In a transformer's hand-turned tap changer, a floating contact ring must be pressed outward against fixed posts, and this part passes a spring's force of 9 to 12 N to the inside of that ring. It slides in a moulded socket, 7.1 mm in bore and 16 mm deep; from the socket's floor, the bottom of the ring's groove is 20.2 mm away at rest and 17.4 mm as the ring rides over a post. The groove is 7.2 mm wide and curved to a 12.4 mm radius, the spring is 5.2 mm across and works at lengths of 17.2 to 14.4 mm, other parts drive the ring round, and 500 sets a year run in oil at up to 85 °C.

Length is scarce: the spring alone takes 17.2 of the 20.2 mm between socket floor and groove. Put behind a solid pin, it would leave only 3 mm for the pin. So the pin is a hollow plunger with the spring inside.

It is 17 mm long, which keeps about 12.5 mm of it guided at rest and stops 0.4 mm short of the floor when the ring is pushed in. The 6.9 mm outside runs freely in the 7.1 mm socket and fits the 7.2 mm groove. A 5.5 mm bore clears the spring and leaves 0.7 mm of wall, enough for 12 N and little side load.

The head is 3 mm thick. Its face falls away by 0.55 mm at the edge, slightly more than the groove's own curve of 0.49 mm, so it bears near the middle and lets the ring turn.

Turning from brass bar suits 500 a year, and the head is domed after parting off.

The model, in FreeCAD:

```python
"""Contact pin. A hollow plunger with the spring inside; its domed head, at the origin, runs in the ring's groove."""

import FreeCAD as App
import Part
from FreeCAD import Vector

CONTACT_PIN_D = 6.9
CONTACT_PIN_BORE = 5.5
PIN_HEAD_H = 3
PIN_L = 17


def turned(points):
    """A solid revolved about Z, from the corners (r, z) of its half section."""
    corners = [Vector(r, 0, z) for r, z in points]
    section = Part.Face(Part.makePolygon(corners + corners[:1]))
    return section.revolve(Vector(0, 0, 0), Vector(0, 0, 1), 360)


r, bore = CONTACT_PIN_D / 2, CONTACT_PIN_BORE / 2

pin = turned([(0, 0), (0.8, 0), (r, 0.55), (r, PIN_L), (bore, PIN_L), (bore, PIN_HEAD_H), (0, PIN_HEAD_H)])

# Outer rim of the open end
rim = [
    e
    for e in pin.Edges
    if isinstance(e.Curve, Part.Circle)
    and abs(e.Curve.Radius - r) < 1e-6
    and abs(e.Curve.Center.z - PIN_L) < 1e-6
]

result = pin.makeFillet(0.3, rim)
Part.show(result)
```
